This piece connects a zipper slider to the soft tab that the user pulls. There are two on each case, so 100,000 a year.

Take the datum at the middle of the link's bar where it sits under the slider's nose, with x running toward the tab. The eye under the nose is 5.6 mm long and 3 mm high. The nose itself is 2.6 mm wide and 1.8 mm thick; it comes open and is pressed shut over the link. The link must swing freely there, up and down and sideways.

A soft plastic tab is moulded round the far end, from x = 7.5 to 42.5 mm, 9 mm wide and 4 mm thick. It must not pull off. A hard tug is 60 N. The visible end is handled daily and sees rain.

The link needs a round, smooth eye at one end and a flat key at the other, in large numbers. Zinc die casting gives both in one shot, parted on the middle plane; tumbling and nickel plating finish it.

The eye is a ring of 1.6 mm wire on a 6.2 mm mean diameter. Its 4.6 mm opening clears the nose's 3.2 mm diagonal, so it swings freely. Bending in the ring governs the strength: 60 x 3.1 / π = 59 N·mm, or about 150 MPa, which die-cast zinc bears.

A neck 3 mm wide leads into the tab. The tail there is 16 x 5.5 x 1.2 mm, with shoulders and three 2.5 mm holes that the plastic fills, so the tab is held by shape and not by adhesion alone. Across a hole 3 x 1.2 mm of metal remains, as in the neck, at 17 MPa. The tail leaves 1.4 mm for plastic above and below.

CAD program (OpenSCAD, mm):

```openscad
// Pull link. A ring on a flat tail, whose shoulders and holes key the tab.

$fn = 96;

RING = 6.2;
RING_WIRE = 1.6;
NECK = 3;

TAIL_AT = 18.5;
TAIL_L = 16;
TAIL_W = 5.5;
TAIL_T = 1.2;
TAIL_R = 1;
KEY_HOLE = 2.5;

module ring() {
    translate([RING / 2, 0, 0])
        rotate_extrude()
            translate([RING / 2, 0])
                circle(d = RING_WIRE);
}

module neck_profile() {
    translate([RING - RING_WIRE / 4, -NECK / 2])
        square([TAIL_L, NECK]);
}

module tail_profile() {
    translate([TAIL_AT, 0])
        offset(r = TAIL_R)
            square([TAIL_L - 2 * TAIL_R, TAIL_W - 2 * TAIL_R], center = true);
}

module link() {
    linear_extrude(height = TAIL_T, center = true)
        difference() {
            union() {
                tail_profile();
                neck_profile();
            }
            for (i = [-1:1])
                translate([TAIL_AT + i * 2 * KEY_HOLE, 0])
                    circle(d = KEY_HOLE);
        }
    ring();
}

link();
```
